Design the shell that hides the steel bones of a waiter robot's left arm; it carries only itself. Heights are from the floor, y from the shoulder beam's axis with the front negative, and the arm's middle plane is the datum sideways. At the shoulder it faces the torso with a flat 35 mm inboard, turned 10° to the arm, where a 54 mm bonded socket sits round the beam at y -6 and 1,088 mm up. The hand's 33.4 mm spigot supports it at the wrist, at y -180 and 912 mm up, on a face square to a forearm that rises 16°. A bone 27 x 6 mm and 263 mm long goes in from below at y -3, and a bonded 33.8 mm plug then closes its way in. Screws are driven from outside at the shoulder (y 0, 1,088 mm) and elbow (y -7, 866 mm); 54 mm caps close these places, each held by an O-ring 38.8 mm across. It is wiped wet, and 200 are needed a year.

Since the steel takes the tray's load, the shell only needs to hold its shape. A bent, hollow arm in one piece is a job for rotation moulding, in PA6 with a 4 mm wall.

Flats are moulded at the root, the wrist and both cap seats, so that the holes there are drilled square to their faces. At the elbow a plain flat is too small for the cap: at the lower back it ends 22 mm from the cap's middle, so the rim, at 27 mm, would overhang it by 5 mm, over a gap of up to 2.5 mm that catches dirt and water outside the O-ring. This seat is therefore built out to a round land 56 mm across, level with the flat, with a sloping flank and the same 4 mm wall. The root has a 54 mm hole for the socket and the wrist a 34 mm one for the spigot. A 34 mm hole under the elbow lets the bone in; its section measures 27.7 mm across the corners.

The cap bores are 38 mm, which squeezes the 38.8 mm ring. Each has a 20° lead-in, 1.5 mm deep, that opens to 39.1 mm, so the ring enters without being cut. The ring grips the drilled bore, so the wall's scatter in thickness doesn't matter. The low raised plate on the shoulder is ornament.

The model, in build123d:

```python
"""Left arm."""

import functools
import math
from build123d import *

WALL = 4
SIDES = (1, -1)  # the robot's left, then its right
RIVET_NUTS = {4: (6, 11), 5: (7, 12)}  # hole and length as set; countersunk, they lie flush in the shells
RIVET_SINK = 1
RIVET_HOLE = {m: hole for m, (hole, _) in RIVET_NUTS.items()}
SKIRT = [(25, 304, -259, 259, 2), (29, 314, -268, 268, 2), (38, 320, -273, 273, 2), (54, 318, -272, 272, 2),
         (80, 309, -263, 263, 2), (118, 286, -243, 243, 2), (170, 246, -208, 208, 2),
         (230, 201, -170, 170, 2), (300, 165, -140, 140, 2), (380, 146, -124, 124, 2), (460, 155, -127, 127, 2),
         (550, 180, -142, 142, 2), (640, 190, -145, 145, 2), (720, 176, -137, 137, 2), (790, 149, -120, 120, 2),
         (850, 128, -106, 106, 2), (893, 120, -101, 101, 2), (921, 119, -100, 100, 2), (936, 115, -96, 96, 2), (943, 105, -87, 87, 2)]
TORSO = [(937, 105, -87, 87, 2), (942, 116, -96, 93, 2.1), (952, 128, -103, 96, 2.4), (972, 143, -110, 99, 2.8), (1002, 158, -119, 104, 3.3),
         (1035, 171, -129, 112, 3.8), (1075, 177, -133, 114, 4), (1115, 177, -133, 113, 4), (1150, 174, -128, 107, 3.9),
         (1172, 158, -113, 92, 3.5), (1184, 128, -92, 68, 3), (1190, 90, -68, 40, 2.5)]
SHOULDER_X = 168
ARM = [(-12, 1154, 18, 1154, -66, -44, 2), (-30, 1150, 36, 1150, -70, -6, 2.3), (-43, 1138, 49, 1138, -66, 22, 2.6),
       (-52, 1116, 58, 1116, -58, 41, 3), (-54, 1085, 60, 1085, -48, 45, 3), (-51, 1045, 58, 1045, -39, 41, 3),
       (-46, 1002, 54, 1002, -35, 39, 2.8), (-43, 963, 51, 958, -33, 34, 2.6), (-41, 933, 49, 912, -36, 35, 2.6),
       (-41, 915, 44, 868, -39, 39, 2.6), (-45, 904, 22, 834, -39, 39, 2.5), (-53, 898, -16, 817, -38, 37, 2.4),
       (-63, 898, -58, 819, -37, 34, 2.2), (-80, 904, -96, 833, -35, 33, 2), (-108, 914, -132, 851, -33, 32, 2),
       (-146, 926, -168, 872, -30, 30, 2), (-186, 937, -202, 892, -27, 27, 2), (-222, 949, -236, 908, -27, 27, 2)]
ARM_X, ARM_TOE = 208, 10  # the forearms point inward
BEAM_Z = 1088
ARM_GAP = 4.5
SOCKET_HOLE = 54
SHOULDER_CAP, ELBOW_CAP = (40, 0, BEAM_Z), (35, -7, 866)  # seats of the round caps
ELBOW_LAND, LAND_SLOPE = 28, 70  # the elbow's seat is built out to a round land, as the arm falls away under the cap's rim: radius; slope of its flank
EPAULETTE, EPAULETTE_AT, EPAULETTE_H = (72, 32), (-48, 3, 1116), 2  # the raised plate on each shoulder: half axes, middle, height
CAP_HOLE = 38
CAP_LEAD, CAP_LEAD_ANGLE = 1.5, 20  # the hole's lead-in, ISO 3601-2: its mouth is wider than the ring, and its edges are sanded round
CAP_MOUTH = CAP_HOLE + 2 * CAP_LEAD * math.tan(math.radians(CAP_LEAD_ANGLE))
WRIST = (-180, 912)
FOREARM_RISE = 16
WRIST_HOLE = 34
CORE_Y, PLUG_Z, PLUG_HOLE = -3, 826, 34  # way in for the upper core, under the elbow
UP = (Align.CENTER, Align.CENTER, Align.MIN)
DOWN = (Align.CENTER, Align.CENTER, Align.MAX)


def sin(degrees):
    return math.sin(math.radians(degrees))


def cos(degrees):
    return math.cos(math.radians(degrees))


def oval(turn, y0, z0, y1, z1, x0, x1, n):
    """A point of the section that runs from a front point to a back point, x0 to x1 wide. n: 2 an ellipse, 4 nearly square."""
    full = (abs(sin(turn)) ** n + abs(cos(turn)) ** n) ** (-1 / n)
    return Vector(x0 + x1 + (x1 - x0) * full * sin(turn), y0 + y1 + (y1 - y0) * full * cos(turn), z0 + z1 + (z1 - z0) * full * cos(turn)) / 2


def faired(values):
    """The batten curve through a column of sizes, as a function of the row number."""
    last, slopes = len(values) - 1, [0] * len(values)
    for _ in range(20):
        for k in range(last + 1):
            near = [i for i in (k - 1, k + 1) if 0 <= i <= last]
            slopes[k] = sum(3 * (values[i] - values[k]) * (i - k) - slopes[i] for i in near) / (2 * len(near))

    def at(row):
        k = min(max(int(row), 0), last - 1)
        t = row - k
        return (1 - t) ** 2 * ((1 + 2 * t) * values[k] + t * slopes[k]) + t * t * ((3 - 2 * t) * values[k + 1] + (t - 1) * slopes[k + 1])
    return at


@functools.cache
def surface(name):
    """Point and outward normal on a shell, from the angle round it and the row number."""
    rows = ARM if name == "arm" else [(front, z, back, z, -half, half, n) for z, half, front, back, n in {"skirt": SKIRT, "torso": TORSO}[name][::-1]]
    columns = [faired(c) for c in zip(*rows)]

    def point(turn, row):
        return oval(turn, *(column(row) for column in columns))

    def normal(turn, row):
        return (point(turn + 0.1, row) - point(turn - 0.1, row)).cross(point(turn, row + 0.01) - point(turn, row - 0.01)).normalized()
    return point, normal, len(rows) - 1


@functools.cache
def skin(name, depth=0):
    """The loft through a shell's rows, or a second loft that lies depth under it."""
    point, normal, last = surface(name)
    rings = []
    for row in (k / 3 for k in range(3 * last + 1)):
        points = [point(turn, row) - normal(turn, row) * depth for turn in range(15, 375, 6)]
        if row in (0, last):  # it ends in flat faces
            middle, across = sum(points, Vector()) / len(points), (point(0, row) - point(180, row)).cross(Vector(1, 0, 0)).normalized()
            points = [p - across * (p - middle).dot(across) for p in points]
        rings.append(points + points[:1])
    side = Face.make_surface_from_array_of_points(rings, tol=0.05, min_deg=3)
    return Solid(Shell([side, *(Face(Wire([edge])) for edge in side.edges() if (edge @ 0 - edge @ 1).length < 0.01)])).fix()


def facing(origin, normal):
    """A plane that looks along a normal, with its y upward."""
    return Plane(origin, x_dir=Vector(0, 0, 1).cross(Vector(normal)), z_dir=normal)


def drilled(holes):
    """Drill bodies for a list of (plane, diameter): each goes through one wall, and those of the rivet nuts are countersunk."""
    drills = [Solid.make_cylinder(d / 2, 2 * drill_reach(d), plane.offset(-drill_reach(d))) for plane, d in holes]
    return [drill.fuse(Solid.make_cone(d / 2, d / 2 + 2 * RIVET_SINK, 2 * RIVET_SINK, plane.offset(-RIVET_SINK))) if d in RIVET_HOLE.values() else drill
            for drill, (plane, d) in zip(drills, holes)]


def drill_reach(d):
    return 8 + d / 3


ARM_PLACES = [Location((s * ARM_X, 0, 0), (0, 0, -s * ARM_TOE)) for s in SIDES]
SHOULDER_PLANES = [facing((s * SHOULDER_X, 0, BEAM_Z), (s, 0, 0)) for s in SIDES]
ARM_ROOT = Plane(ARM_PLACES[0].inverse() * SHOULDER_PLANES[0].offset(ARM_GAP).location)  # the flat that faces the torso's, in the arm's frame
CAP_PLANES = [facing(seat, (1, 0, 0)) for seat in (SHOULDER_CAP, ELBOW_CAP)]
WRIST_PLANE = facing((0, *WRIST), (0, -cos(FOREARM_RISE), sin(FOREARM_RISE)))


def arm_body(depth=0):
    whole = skin("arm", depth)
    with BuildPart() as epaulette:
        with BuildSketch(Plane(EPAULETTE_AT)):
            Ellipse(EPAULETTE[0] - depth, EPAULETTE[1] - 0.85 * depth)
        extrude(amount=50)
        add(whole.moved(Pos(0, 0, EPAULETTE_H)), mode=Mode.INTERSECT)
    with BuildPart() as body:
        add(whole)
        add(epaulette.part)
        land, run = ELBOW_LAND - depth * sin(LAND_SLOPE / 2) / cos(LAND_SLOPE / 2), 10 * cos(LAND_SLOPE) / sin(LAND_SLOPE)
        with Locations(CAP_PLANES[1].offset(-depth)):  # it stands through the seat's plane, and is cut level with the flat below
            Cone(land + run, land - run, 20)
        with Locations(ARM_ROOT.offset(depth)):
            Box(200, 260, 80, align=DOWN, mode=Mode.SUBTRACT)
        with Locations(WRIST_PLANE.offset(-depth), *(plane.offset(-depth) for plane in CAP_PLANES)):
            Box(180, 130, 60, align=UP, mode=Mode.SUBTRACT)
    return body.part


def arm_holes():
    root = Plane(ARM_ROOT.origin, x_dir=-ARM_ROOT.x_dir, z_dir=-ARM_ROOT.z_dir)
    return [(root, SOCKET_HOLE), (WRIST_PLANE, WRIST_HOLE),
            *((plane, CAP_HOLE) for plane in CAP_PLANES),
            (Plane((0, CORE_Y, PLUG_Z), z_dir=(0, 0, -1)), PLUG_HOLE)]


@functools.cache
def make_left_arm():
    outside, room, holes = arm_body(), arm_body(WALL), drilled(arm_holes())
    with BuildPart() as arm:
        add(outside)
        add(room, mode=Mode.SUBTRACT)
        add(holes, mode=Mode.SUBTRACT)
        with Locations(CAP_PLANES):
            Cone(CAP_HOLE / 2, CAP_MOUTH / 2, CAP_LEAD, align=DOWN, mode=Mode.SUBTRACT)
    return arm.part


result = make_left_arm()
```
